This disc picks single coins out of a heap and pushes them round a fixed, tilted track, clockwise from above. Heights are from the track, radii from the axis.

- Coins: 16.25 to 25.75 mm across, 1.67 to 2.38 mm thick. At least 180 a minute at 12 rpm, though the disc won't always fill.
- Track: a ring from radius 80 to 84 mm, 0.8 mm high, carries the disc. Its outer face gauges the coins, so the disc must stay behind it.
- Bowl wall: its foot is at radius 110.8 mm. From there a rail covers the disc's edge, underside 2.8 mm up, side at radius 115.1 mm.
- Hub: seat 13.5 mm up, 12 mm spigot up to 17.5 mm with a washer on top. Two 3 mm pins stand 9 mm either side of the axis. Torque 1.8 N m.

The disc must be free to settle on the ring. Dry use; 20,000 a year.

Acetal slides well on the track and under coins, and moulds to an even, thin rim.

Eighteen pockets at 12 rpm pass 216 a minute, so one in six may be empty. They are 26.6 mm wide, which leaves the largest coin 0.85 mm of play. They reach just past the bowl wall's foot, so a coin lying against the wall can drop in flat. Their inner ends stay 0.3 mm behind the gauging face. A 10° skew makes the trailing side push coins inward.

The rim's top is 2.5 mm up, above the thickest coin, so a pocketed coin can't push a loose one. Only the lowest 1.4 mm drives, less than the thinnest coin. Above it a 25° ramp sheds any second coin.

A cone rises from the rim to the hub. The disc's top is at 17 mm, 0.5 mm under the washer, and its underside clears the hub's seat by 1 mm, so the ring alone supports it.

CAD program (CadQuery, mm):

```python
"""Carrier disc."""

from math import hypot, radians, tan
import cadquery as cq

WALL = 2.5
GAP = 0.3
GAUGE_R = 84
FENCE_H = 0.8
POCKETS, POCKET_W, POCKET_R, POCKET_SKEW = 18, 26.6, 97.6, 10  # they reach past the foot of the coin wall
DISC_R, DISC_LIFT, RIM_Z = 114.5, 0.2, 2.5  # the rim stands above the thickest coin, 2.38, so that no coin pushes another
DRIVE_Z, POCKET_RAMP = 1.4, 25  # a pocket pushes only under the thinnest coin, 1.67; a second coin slides off the ramp above
HUB_H = 12
HUB_BORE_DEEP = 11
SPIGOT_D = 12
SPIGOT_H = 4
DISC_FLOAT = 0.5
DOME_R = 20
PINS = [(0, 9), (0, -9)]
PIN_D = 3
SHAFT_OUT = 15
HUB_Z = SHAFT_OUT - WALL - HUB_BORE_DEEP
WASHER_Z = HUB_Z + HUB_H + SPIGOT_H
DISC_TOP = WASHER_Z - DISC_FLOAT


def slope(angle):
    return tan(radians(angle))


DOME = [(GAUGE_R - 2.7, RIM_Z), (DOME_R, DISC_TOP)]

root, bore_r, step = GAUGE_R - GAP, SPIGOT_D / 2 + 0.05, GAUGE_R + 0.5
pocket_h = RIM_Z + 0.2
ramp_h = pocket_h - DRIVE_Z

# skewed, so that its trailing side pushes the coin inward, against the plate's fence
pocket = (
    cq.Workplane("XY")
    .transformed(offset=(POCKET_R, 0, 0), rotate=(0, 0, -POCKET_SKEW))
    .center(-POCKET_W / 2, 0)
    .slot2D(2 * POCKET_W, POCKET_W)
    .extrude(pocket_h)
    .cut(cq.Workplane("XY").circle(root).extrude(pocket_h))
)
pocket = (
    pocket.edges("|Z")
    .filter(lambda e: hypot(e.Center().x, e.Center().y) < root + 0.1 and abs(e.Center().y) > 1)
    .fillet(7.5)
)

# the ramp leans back from the top of the driving side
outline = pocket.faces(">Z").val().moved(cq.Location(cq.Vector(0, 0, -ramp_h)))
ramp = cq.Solid.extrudeLinear(outline, cq.Vector(0, ramp_h / slope(POCKET_RAMP), ramp_h))
cutter = pocket.union(cq.Workplane(obj=ramp))

disc = (
    cq.Workplane("XZ")
    .polyline([(bore_r, DISC_TOP - WALL), (DOME_R, DISC_TOP - WALL), (GAUGE_R - 6, FENCE_H), (step, FENCE_H), (step, DISC_LIFT),
               (DISC_R, DISC_LIFT), (DISC_R, RIM_Z), *DOME, (bore_r, DISC_TOP)])
    .close()
    .revolve(360, (0, 0, 0), (0, 1, 0))
)
for i in range(POCKETS):
    disc = disc.cut(cutter.rotate((0, 0, 0), (0, 0, 1), i * 360 / POCKETS))
disc = disc.cut(cq.Workplane("XY").pushPoints(PINS).circle((PIN_D + GAP) / 2).extrude(WASHER_Z))

result = disc
```
